- Carries the two latches of a stored-energy switch drive, and passes on the turn with which a blown fuse trips it.
- Datum: the back plate's rear face; distances run forward.
- Back plate: 0 to 4 mm, hole 12. Front plate: 64 to 68 mm, hole 8.
- Two latches swing freely on the shaft, each 6 thick with a 14 mm bore: at 20.5 and at 38.7 mm. A loose spacer keeps them apart.
- A 4 mm thick dog at 44.9 mm must turn with the shaft. Its hole is 13.87 mm, 10.97 across flats.
- Behind, an insulating rod has a 12 mm socket from -16 to -42 mm, with a 4 mm cross pin at -28, square to the dog's flats.
- Latches and dog go on from the front, once the shaft is in place.
- Loads: 0.8 kN from the rear latch, 2.0 kN from the front one; 33 N m if three strikers hit at once.
- 600 a year.

Since the latches and the dog go on from the front, the shaft has to step down forwards. I turn it from both ends of a free-cutting bar: a 16 mm collar, then 13.95 for the latches, 10.8 past the dog and 7.95 in the front plate. The collar stops 0.2 mm short of the back plate, and the front shoulder as far short of the front plate, so these two locate the shaft.

The dog's seat is milled to 11 mm across flats, for a press fit. The neck in front of it must be thinner than that to let the dog pass. If both latches pull the same way, it bends with about 210 MPa. Bright-drawn bar yields at roughly 400.

The rear end is 11.95 mm and reaches to -40 in the rod's socket. At its cross hole the strikers' 33 N m gives about 140 MPa in shear.

The model, in build123d:

```python
"""Trip shaft."""

import math
from build123d import *

RUN = 0.05
TIGHT = 0.03
END_PLAY = 0.2
PLATE_T, FRONT_PLATE = 4, 64
PLATE_FACE = FRONT_PLATE + PLATE_T
LEVER_T = 6
GUIDE_D = 8
CLOSING_LATCH_OUT = 20.5
TRIP_LATCH_OUT = 38.7
PEG_D = 4
TRIP_D = 12
TRIP_SEAT = 14
TRIP_FLATS = 11
TRIP_PIN_Y = 28
TRIP_END_Y = 40
DOG_OUT = TRIP_LATCH_OUT + LEVER_T + END_PLAY
CUT = Mode.SUBTRACT


def facing(y):
    """Sketch plane x, z; it extrudes toward -y, across the shaft."""
    return Plane.XZ.offset(-y)


def outline(points, mode=Mode.ADD):
    """A polygon in the open sketch; a third number rounds that corner."""
    corners = []
    for before, here, after in zip([points[-1], *points[:-1]], points, [*points[1:], points[0]]):
        at, r = Vector(*here[:2]), here[2] if len(here) > 2 else 0
        u, v = (Vector(*before[:2]) - at).normalized(), (Vector(*after[:2]) - at).normalized()
        half = math.acos(u.dot(v)) / 2 if r else 0
        corners.append((at + u * (r / math.tan(half)), at + (u + v).normalized() * (r / math.sin(half) - r), at + v * (r / math.tan(half))) if r else (at,))
    with BuildLine() as edge:
        for corner, following in zip(corners, [*corners[1:], corners[0]]):
            if len(corner) == 3:
                ThreePointArc(*corner)
            if (corner[-1] - following[0]).length > 1e-6:
                Line(corner[-1], following[0])
    make_face(edge.edges(), mode=mode)


def circles(points, d, mode=CUT):
    with Locations(*points):
        Circle(d / 2, mode=mode)


def block(x, y, z, mode=Mode.ADD):
    with Locations((sum(x) / 2, sum(y) / 2, sum(z) / 2)):
        Box(abs(x[1] - x[0]), abs(y[1] - y[0]), abs(z[1] - z[0]), mode=mode)


def drill(plane, points, d, depth, mode=CUT):
    with BuildSketch(plane) as spots:
        circles(points, d, Mode.ADD)
    extrude(spots.sketch, depth, mode=mode)


def lathe(profile):
    """Revolves a profile of (radius, z) about z."""
    with BuildSketch(Plane.XZ) as half:
        outline(profile)
    revolve(half.sketch, Axis.Z)


def stepped(start, *steps, hole=0):
    """A turned piece from z = start; each step is a diameter and the z at which it ends."""
    profile, z = [(hole / 2, start)], start
    for d, end in steps:
        profile += [(d / 2, z), (d / 2, end)]
        z = end
    lathe([*profile, (hole / 2, z)])


with BuildPart() as shaft:
    stepped(-TRIP_END_Y, (TRIP_D - RUN, PLATE_T + END_PLAY), (TRIP_SEAT + 2, CLOSING_LATCH_OUT - END_PLAY / 2), (TRIP_SEAT - RUN, DOG_OUT + PLATE_T),
            (TRIP_FLATS - END_PLAY, FRONT_PLATE - END_PLAY), (GUIDE_D - RUN, PLATE_FACE))
    for u in (-1, 1):
        block((-TRIP_SEAT, TRIP_SEAT), (u * TRIP_FLATS / 2, u * TRIP_SEAT), (DOG_OUT, PLATE_FACE), CUT)
    drill(facing(TRIP_D), [(0, -TRIP_PIN_Y)], PEG_D - TIGHT, 2 * TRIP_D)

result = shaft.part
```
